This plate ties together the tops of four press posts and carries a lifting eccentric. Origin: centre of the posts; x runs along the strip.

- Posts at x ±130, y ±120: 35 mm shoulders below, then 25 mm seats and M24 threads, cut to suit the plate.
- Two bearing pedestals stand on top, with feet 146 (x) by 30 (y), centred at y ±75. Each has two M16 threads, 34 deep, at x ±56. They must line up with each other.
- A clevis, 80 (x) by 84 (y), rises through the middle. The link above it is about 101 wide in x where it leaves the plate, and sways up to 3 sideways.
- The ram pushes the pedestals upward with 40 kN.
- Cables are tied down at x ±92, y 0 and 136.
- The assembly is craned in. It works above clean product.
- 80 a year.

The pedestals pull up near the middle while the nuts hold the plate down at its corners, so bending sets the thickness. Either side of the link's window a strip 104 mm wide spans the posts. Two screws pull on it with 10 kN each, 74 mm from the posts: 740 N m. At 40 mm thick, less the 3 mm recess and a 26 mm counterbore, that gives about 42 MPa. C45 plate takes this easily.

The 324 x 304 outline leaves metal round the post holes, reamed to 25 and chamfered below, where the posts enter. The window is 130 x 96: 6 mm clear of the clevis in y, at least 11 clear of the swaying link.

Two recesses, 146.04 wide and 3 deep, line up the pedestals. They are 41 long, so the cutter's 5.5 mm corners stay clear of the 30 mm feet. M16 screws enter from below in counterbores 17 mm deep. Two M10 threads take eye bolts, and pairs of 6 mm holes the cable ties. Nickel plating keeps rust off the product.

The part in build123d (millimetres):

```python
"""Top plate."""

from build123d import *

def grid(across, along, x=0, y=0):
    """The four corners of a rectangle about (x, y)."""
    return [(x + i * across / 2, y + j * along / 2) for i in (-1, 1) for j in (-1, 1)]


def pair(across, along, x=0, y=0):
    """Two points opposite each other about (x, y)."""
    return [(x - across / 2, y - along / 2), (x + across / 2, y + along / 2)]


PITCH = {3: 0.5, 4: 0.7, 5: 0.8, 6: 1, 8: 1.25, 10: 1.5, 12: 1.75, 16: 2, 24: 3}  # ISO 261 coarse
CLEARANCE = {3: 3.4, 4: 4.5, 5: 5.5, 6: 6.6, 8: 9, 10: 11, 12: 13.5, 16: 17.5}
COUNTERBORE = {3: 6, 4: 7.5, 5: 9.5, 6: 11, 8: 14, 10: 18, 12: 20, 16: 26}
RUNNING = 0.04
LEAD_IN = 1
EYE_THREAD = 10
CENTRE = [(0, 0)]
PRESS_POSTS = grid(260, 240)
POST_SEAT_D = 25
PLATEN_EYES = pair(280, 0)
PLATEN_HOLD_DOWN = grid(280, 130)
PLATEN = (324, 304)
PLATEN_T = 40
CHEEK_IN = 60
CHEEK_T = 30
CHEEK_W = 146
CHEEK_SCREW_PITCH = 112
CHEEK_OUT = CHEEK_IN + CHEEK_T
WALL_SEAT = (CHEEK_T + 11, CHEEK_W + RUNNING, 3)  # recesses that line up the pedestals
TIE_HOLES, TIE_HOLE = pair(0, 20), 6
TIE_POINTS = {  # a tie goes through two holes either side of each: x, y, and the heading of the bundle
    "Loader table": [(430, 500, 90), (484, 300, 90), (85, 430, 90), (246, 550, 0), (410, 260, 0), (450, 420, 90), (85, 160, 90), (484, 160, 90)],
    "Press table": [(1542, 568, 90)],
    "Top plate": [(x, y, 90) for x in (-92, 92) for y in (0, 136)],
    "Deck plate": [(-40, 385, 0)],
}
ADD, CUT = Mode.ADD, Mode.SUBTRACT
HANGING = (Align.CENTER, Align.CENTER, Align.MAX)
CALLOUTS = []  # each hole as a drawing calls it out: place, diameter, depth, kind, pitch, lead-in


def top(z, points=CENTRE):
    """Places on a face that looks up. Here and in bottom(), each place's z points out of the face."""
    return [Pos(x, y, z) for x, y in points]


def bottom(z, points=CENTRE):
    return [Pos(x, y, z) * Rot(180, 0, 0) for x, y in points]


def on(places, inner):
    """Each of the inner places on each of the outer ones."""
    return [a * b for a in places for b in inner]


def slab(size, z0, z1, r=0, at=CENTRE, mode=ADD, turn=0):
    """Rectangles with corners of radius r, extruded from z0 to z1."""
    with BuildSketch(Plane.XY.offset(z0)) as sketch:
        with Locations(*at):
            if r:
                RectangleRounded(size[0], size[1], r, rotation=turn)
            else:
                Rectangle(size[0], size[1], rotation=turn)
    extrude(sketch.sketch, amount=z1 - z0, mode=mode)


def bore(places, d, depth, kind="plain", pitch=0, lead=0):
    CALLOUTS.extend((place, d, depth, kind, pitch, lead) for place in places)
    with Locations(*places):
        Cylinder(d / 2, depth, align=HANGING, mode=CUT)
        if lead:
            Cone(d / 2, d / 2 + lead, lead, align=HANGING, mode=CUT)


def ream(places, d, depth, lead=0):
    """Holes to H7."""
    bore(places, d, depth, "fit", lead=lead)


def clear(places, m, depth):
    bore(places, CLEARANCE[m], depth)


def sink(places, m, depth, head):
    """Clearance holes, counterbored to the depth of head."""
    clear(places, m, depth)
    bore(places, COUNTERBORE[m], head)


def tap_through(places, m, depth, pitch=None):
    bore(places, m, depth, "thread", pitch or PITCH[m])


def tap(places, m, depth, pitch=None):
    """Blind threads, drilled three pitches deeper."""
    pitch = pitch or PITCH[m]
    bore(places, m - pitch, depth + 3 * pitch, "core")
    tap_through(places, m, depth, pitch)


def tie_places(name):
    return [Pos(x, y) * Rot(0, 0, heading) for x, y, heading in TIE_POINTS[name]]


def tie_holes(name, origin, t):
    bore(on(on(origin, tie_places(name)), top(0, TIE_HOLES)), TIE_HOLE, t)


def pedestal_screws():
    return grid(CHEEK_SCREW_PITCH, CHEEK_IN + CHEEK_OUT)


def platen(t, hole, from_above=True, eyes=PLATEN_EYES, hold_down=PLATEN_HOLD_DOWN):
    slab(PLATEN, 0, t, 20)
    ream(top(t, PRESS_POSTS) if from_above else bottom(0, PRESS_POSTS), hole, t, LEAD_IN)
    tap(top(t, eyes), EYE_THREAD, 20)
    clear(top(t, hold_down), 6, t)


with BuildPart() as plate:
    platen(PLATEN_T, POST_SEAT_D, from_above=False)
    slab(WALL_SEAT, PLATEN_T - WALL_SEAT[2], PLATEN_T, 5.5, pair(0, CHEEK_IN + CHEEK_OUT), CUT, 90)
    slab((130, 96), 0, PLATEN_T, 11, mode=CUT)  # for the link
    sink(bottom(0, pedestal_screws()), 16, PLATEN_T, 17)
    tie_holes("Top plate", top(PLATEN_T), PLATEN_T)

result = plate.part
```
